A gripper's piston ends each stroke metal to metal, on a raised land, and a soft piece inside that land should take the edge off the landing; there is one on each face, 1600 a year. It lies in a round recess 22.2 mm across and 1.7 mm deep below the land's top, leaving the centre free for a 10 mm rod or an 11.2 mm screw head. Pressed flush, it may push back with no more than about 150 N, because a magnet's 325 N must still hold the piston down, and air must get past it through a 3.2 mm slot in the land. It works in greased air from -20 to +80 °C.

Nitrile stands grease and is sold as sheet, so this is a flat ring cut on a steel-rule die from 2 mm sheet of 60 Shore A. In the 1.7 mm recess it stands 0.3 mm proud, and the metal land stops it from being squeezed further.

The push-back sets the ring's width. At 22 mm outside and 18 mm inside it has about 119 mm² of rubber. Pressed by 0.3 of 2 mm, or 15 %, at roughly 1 MPa, it gives about 120 N. A ring reaching in to the 11.2 mm screw head would have more than twice the area and push back too hard.

The ring has a 3.2 mm gap, to be lined up with the slot in the land. Without it the seated ring would seal off the middle of the piston, and the air would start on a smaller area. The ring is glued to the recess's floor with cyanoacrylate; loose, it could turn its gap away from the slot, or drop out of the piston's underside.

The model, in build123d:

```python
"""Bumper. Open on one side, so that air reaches the whole piston face when it is seated."""

from build123d import *

AIR_SLOT_W = 3.2
BUMPER_OD = 22
BUMPER_ID = 18
BUMPER_T = 2
ON_BASE = (Align.CENTER, Align.MIN)
outer_d = BUMPER_OD
inner_d = BUMPER_ID
height = BUMPER_T
gap = AIR_SLOT_W

with BuildPart() as part:
    with BuildSketch():
        Circle(outer_d / 2)
        Circle(inner_d / 2, mode=Mode.SUBTRACT)
        if gap:
            Rectangle(gap, outer_d, align=ON_BASE, mode=Mode.SUBTRACT)
    extrude(amount=height)

result = part.part
```
